Please design the upper half of a round cover for the cable loop between a robot's forearm and its turning wrist. It must lift off while the lower half stays.

The datum is the forearm's axis. Lengths run forward from the cover's rear edge. Angles start at the right, seen from the front, and rise over the top.

- The forearm's seat has a radius of 104 mm and reaches forward to 16 mm. It has M4 threads at 20 and 100 degrees, 8 mm along.
- The turning wrist begins at 125 mm.
- A gearbox stands through the wall up to 12.4 degrees, as far as 49 mm along.
- A 16 mm cable bundle enters at a slant, near 40 degrees and 36 mm.
- A 13 mm hexagonal gauge sticks out at 0 degrees, 95 mm along. Its block stands inside the cover from 50 to 102 mm along, and one corner reaches a radius of 103.98 mm at 11 degrees.
- The lower half meets this one at 0 and 180 degrees. At 180 degrees a separate flange, 11 mm wide and 3 mm thick, is welded along the outside of each half, and two M4 screws join the flanges.

The cables roll along the inner wall. Expect spatter. We need 1,500 a year.

The cover only guides cables and keeps spatter off, so 1.5 mm DC01 sheet will do. It is laser-cut with its openings, rolled to an inner radius of 104 mm to fit the seat, then tumbled, welded to its flange and powder-coated. Tumbling takes the burrs off the edges near the cables.

It is 123 mm long, which leaves 2 mm to the turning wrist. It spans 0.4 to 179.6 degrees, so the halves don't jam at the seams.

The gearbox notch runs up to 15 degrees and 51 mm along. The cable window runs from that notch up to 58 degrees, about 78 mm round the shell, and is 36 mm wide, because the bundle comes in at a slant. A notch 18 mm wide, up to 5 degrees, clears the gauge. Two 4.5 mm holes take the M4 screws at the rear edge.

The window opens into the gearbox notch so that the cover can lift off: closed all round, it would stay threaded on the bundle. The two meet from 18 to 51 mm along, which gives the 16 mm bundle a way out 33 mm wide, down to the seam. The 18 mm band behind the window still takes the screw at 20 degrees.

The corner of the gauge's block is only 0.02 mm from the wall, less than the powder coat, so the cover would rub there. The block's designer is asked to round that corner to 5 mm, which leaves 0.5 mm.

CAD program (FreeCAD, mm):

```python
"""Collar top."""

import FreeCAD as App
import Part
from FreeCAD import Vector
from math import cos, radians, sin

CLEAR = {3: 3.4, 4: 4.5, 5: 5.5, 6: 6.6, 8: 9, 10: 11, 12: 13.5, 20: 22}
SHEET = 1.5  # thickness
COLLAR_R, COLLAR_Y = 104, (-140, -263)  # inside
COLLAR_SCREWS, COLLAR_SCREW_Y = ((20, 100), (228, 270)), -148  # angles on the upper and the lower half
A4_GAUGE_Y = -235


def sector(r0, r1, z0, z1, start, end):
    corners = [Vector(r0, 0, z0), Vector(r1, 0, z0), Vector(r1, 0, z1), Vector(r0, 0, z1)]
    profile = Part.Face(Part.makePolygon(corners + corners[:1]))
    profile.rotate(Vector(0, 0, 0), Vector(0, 0, 1), start)
    return profile.revolve(Vector(0, 0, 0), Vector(0, 0, 1), end - start)


def shell_holes(r, d, spots):
    """Holes in a rolled sheet at (angle, height)."""
    holes = []
    for angle, z in spots:
        outward = Vector(cos(radians(angle)), sin(radians(angle)), 0)
        holes.append(Part.makeCylinder(d / 2, 10, outward * (r - 5) + Vector(0, 0, z), outward))
    return holes


COLLAR_L, COLLAR_SPANS = COLLAR_Y[0] - COLLAR_Y[1], ((0.4, 179.6), (180.4, 359.6))
GAUGE_NOTCH = [COLLAR_Y[0] - A4_GAUGE_Y + way * 9 for way in (-1, 1)]
k = 0
notches = [(0, 51, -1, 15), (18, 54, 14, 58), (*GAUGE_NOTCH, -1, 5)]  # the cable window runs into the gearbox notch, so that the cover lifts off the bundle

part = sector(COLLAR_R, COLLAR_R + SHEET, 0, COLLAR_L, *COLLAR_SPANS[k])
for notch in notches:
    part = part.cut(sector(COLLAR_R - 1, COLLAR_R + 3, *notch))
for hole in shell_holes(COLLAR_R, CLEAR[4], [(angle, COLLAR_Y[0] - COLLAR_SCREW_Y) for angle in COLLAR_SCREWS[k]]):
    part = part.cut(hole)

result = part.removeSplitter()
Part.show(result)
```
